A robot's front wheel steers about this vertical pin, which hangs from a 6.35 mm aluminium beam with a 10 mm hole, led in to 11 mm at its underside. Measured down from that underside, the pin carries a 17 x 30 x 9 mm thrust bearing, a knuckle 38 mm high between its bearing seats, with two 17.03 mm bushes, and a second thrust bearing, all with about 0.15 mm of end play. The wheel stands 86 mm to the side and can take 520 N upward over a door sill. Above the beam's underside there are 35 mm of room; below, a key can reach the pin through a 32 mm opening in a plate 65 mm down. Yearly need: 400.

The wheel load bends the pin with 520 x 0.086 = 45 N m, so I drew it in C45 steel, zinc plated. The nut's clamp loads it harder still, and for that C45 is too weak: the steel must change to 42CrMo4, bought quenched and tempered.

The shank is 16.97 mm across, to run in the bushes, and sees 45 N m / 480 mm³ = 94 MPa. It is 56.15 mm long against a 56 mm stack of bearings and knuckle. Its shoulder therefore seats on the beam and leaves the 0.15 mm of play, however hard the nut is tightened. A 30 mm head, 3.5 mm thick, carries the lower bearing.

Above the shoulder a 9.96 mm pilot centres the pin in the beam, and an M10 thread takes a lock nut on a large washer. Keeping the shoulder shut at the full load takes about 15 kN of clamp. That is some 300 MPa in the 8 mm thread relief, the most heavily loaded section, and about 400 MPa with the torsion of tightening. Plain C45 yields near 300 MPa in this bar size and would stretch; the quenched and tempered 42CrMo4 yields at 750 MPa. A 6 mm hexagon socket in the head holds the pin from below while the nut turns.

The part in CadQuery (millimetres):

```python
"""Kingpin, upright as fitted: z = 0 is the head's upper face, and the beam's underside lies at z = 56.15."""

import math
import cadquery as cq

PITCH = {3: 0.5, 4: 0.7, 5: 0.8, 8: 1.25, 10: 1.5, 12: 1.75}
WHEEL_R = 90
BEAM_Z = 120
KNUCKLE_H = 44
THRUST_D = 30
THRUST_H = 9
THRUST_LOW = 5
KINGPIN_D, KINGPIN_HEAD, KINGPIN_PLAY, KINGPIN_STUD, KINGPIN_PILOT = 17, 3.5, 0.15, 22, 4.5
KINGPIN_Z = WHEEL_R - KNUCKLE_H / 2 + THRUST_LOW - THRUST_H - KINGPIN_PLAY
KINGPIN_SOCKET = (6, 8)


def stud(size, shoulder, length, way=1, relief=2):
    """The profile of a threaded end, from the floor of its relief to the axis."""
    root, tip = size / 2 - 0.65 * PITCH[size], shoulder + way * length
    root = math.floor(10 * root) / 10
    rise = size / 2 - root
    return [(root, shoulder), (root, shoulder + way * relief), (size / 2, shoulder + way * (relief + rise)), (size / 2, tip - way * rise), (root, tip), (0, tip)]


KINGPIN_L, KINGPIN_R = BEAM_Z - KINGPIN_Z, KINGPIN_D / 2 - 0.015
KINGPIN_PROFILE = [(0, -KINGPIN_HEAD), (THRUST_D / 2 - 1, -KINGPIN_HEAD), (THRUST_D / 2, 1 - KINGPIN_HEAD), (THRUST_D / 2, 0), (KINGPIN_R, 0),
                   (KINGPIN_R, KINGPIN_L - 0.5), (KINGPIN_R - 0.5, KINGPIN_L), (4.98, KINGPIN_L), (4.98, KINGPIN_L + KINGPIN_PILOT),
                   *stud(10, KINGPIN_L + KINGPIN_PILOT, KINGPIN_STUD - KINGPIN_PILOT, relief=2.5)]

pin = cq.Workplane("XZ").polyline(KINGPIN_PROFILE).close().revolve(360, (0, 0), (0, 1))

head = cq.Workplane("XY", origin=(0, 0, -KINGPIN_HEAD))
socket = head.polygon(6, KINGPIN_SOCKET[0] / math.cos(math.pi / 6)).extrude(KINGPIN_SOCKET[1])
bore = head.circle(KINGPIN_SOCKET[0] / 2).extrude(KINGPIN_SOCKET[1] + 2)

result = pin.cut(socket).cut(bore)
```
